Inside a blasting chamber one slurry line must divide: one branch feeds the gun, the other a jet that stirs the sump. Design the tee's body. It joins three stainless fittings.

Datum: the seat of the threaded inlet nipple, with heights along its axis. The nipple has a 25 mm bore and a hexagon up to height 10. Above this a 33 mm root, with four 6 mm cross holes at height 22, ends at 28.

Two hose sleeves lie at height 53, square to the nipple and to each other. They run from 18 to 75 mm off its axis. Each is 25.5 mm outside and 23 inside, and has four 5 mm cross holes 26 mm out. The hoses, 25 mm in bore, begin 36 mm out and are clamped on the sleeves.

Water with up to 15% of glass beads passes at 3.5 bar and turns a right angle here. We make 50 a year.

Beads wear a bend fastest where the flow strikes the wall, so the body is polyurethane, which yields under them. It is cast round the three inserts in a simple mould with core pins. At 50 a year an injection mould wouldn't pay.

The inlet's 25 mm bore runs on to height 69, which is 6.5 mm beyond the side passages. This pocket fills with slurry, and the stream turns against that instead of the end wall. Behind it 9 mm of polyurethane remain.

The main body is 44 mm across, so its wall is 9.5 mm. At 3.5 bar the mean hoop stress is 0.35 x 12.5 / 9.5 = 0.46 MPa; the thickness is there for wear.

Bosses 36 mm across grip the sleeves' roots and end 34 mm out, 2 mm before the hoses. The polyurethane fills the cross holes, which lock the inserts. It also runs on through each sleeve as a 2 mm lining, leaving a 19 mm passage, so the beads don't touch the steel there.

CAD program (FreeCAD, mm):

```python
"""Slurry tee. Divides the flow between gun and agitator. The pocket beyond its tails fills with slurry, and takes the wear."""

import FreeCAD as App
import Part
from FreeCAD import Vector

G1 = 33.249
SLURRY_HOSE = (25, 36)
BARB = 0.5  # a tail is this much larger than its hose's bore
SLURRY_OFF, SLURRY_TAIL = 53, (36, 75)  # a fitting's tail: height over its seat, start and end of the hose's grip
TEE_D, TEE_BORE, TEE_TAIL_D, TEE_TAIL_BORE, TEE_ROOT = 44, 25, 36, 19, 18
TEE_COLLAR, TEE_KEY = 10, 6  # the nipple's hexagon, and the cross holes that key its root into the polyurethane
TEE_KEY_Z, TEE_L = TEE_COLLAR + TEE_ROOT - TEE_KEY, SLURRY_OFF + TEE_BORE
TAIL_SLEEVE_BORE, TAIL_ROOT, TAIL_KEY, TAIL_GAP = 23, 16, 5, 2  # a steel sleeve bears each clip on polyurethane: bore, cast-in length, cross holes, and the hose's end from the boss
TAIL_L = TAIL_GAP + SLURRY_TAIL[1] - SLURRY_TAIL[0]
TEE_BOSS = SLURRY_TAIL[0] - TAIL_GAP

X, Y, Z = Vector(1, 0, 0), Vector(0, 1, 0), Vector(0, 0, 1)


def post(diameter, bottom, top):
    """A cylinder about z, between two heights."""
    return Part.makeCylinder(diameter / 2, top - bottom, Vector(0, 0, bottom))


def rounded_post(diameter, bottom, top, radius):
    """A post with its top edge rounded."""
    shape = post(diameter, bottom, top)
    return shape.makeFillet(radius, [e for e in shape.Edges if e.CenterOfMass.z > top - 0.01])


def tail_place(off, turn=0):
    """The frame of a fitting's hose tail, z along the tail."""
    return App.Placement(Vector(0, 0, off), App.Rotation(Z, turn) * App.Rotation(Y, 90))


def cross_keys(diameter, height, root_d):
    """The polyurethane in a root's cross holes: four pins, running 2 mm into the body around the root."""
    return [
        Part.makeCylinder(diameter / 2, root_d / 2 + 2 - diameter, Vector(0, 0, height) + way * diameter, way)
        for way in (X, Y, -X, -Y)
    ]


SLURRY_TEE_SLEEVES = [tail_place(SLURRY_OFF, turn) * App.Placement(Vector(0, 0, TEE_BOSS), App.Rotation()) for turn in (0, 90)]  # to the gun, to an agitator


def placed(piece, places):
    return [piece.transformed(place.toMatrix()) for place in places]


sleeves = SLURRY_TEE_SLEEVES
sleeve_d = SLURRY_HOSE[0] + BARB

# The body, with a boss round each tail sleeve's root
part = rounded_post(TEE_D, TEE_COLLAR, TEE_L, 6)
part = part.multiFuse(placed(rounded_post(TEE_TAIL_D, -TEE_BOSS, 0, 2), sleeves)).removeSplitter()

# Room for the roots of the nipple and the sleeves
part = part.cut(post(G1, 0, TEE_COLLAR + TEE_ROOT))
for pocket in placed(post(sleeve_d, -TAIL_ROOT, TAIL_L), sleeves):
    part = part.cut(pocket)

# The polyurethane runs on through each sleeve as a lining, and through the cross holes
lining = post(TAIL_SLEEVE_BORE, -TAIL_ROOT, TAIL_L).multiFuse(cross_keys(TAIL_KEY, -TAIL_ROOT / 2, sleeve_d))
part = part.multiFuse(placed(lining, sleeves) + cross_keys(TEE_KEY, TEE_KEY_Z, G1))

# The bores; the upright one has its seam turned away from the keys and the tails
part = part.cut(post(TEE_BORE, 0, SLURRY_OFF + TEE_TAIL_D / 2 - 2).rotated(Vector(0, 0, 0), Z, 225))
for bore in placed(post(TEE_TAIL_BORE, -TEE_BOSS, TAIL_L), sleeves):
    part = part.cut(bore)

result = part.removeSplitter()
Part.show(result)
```
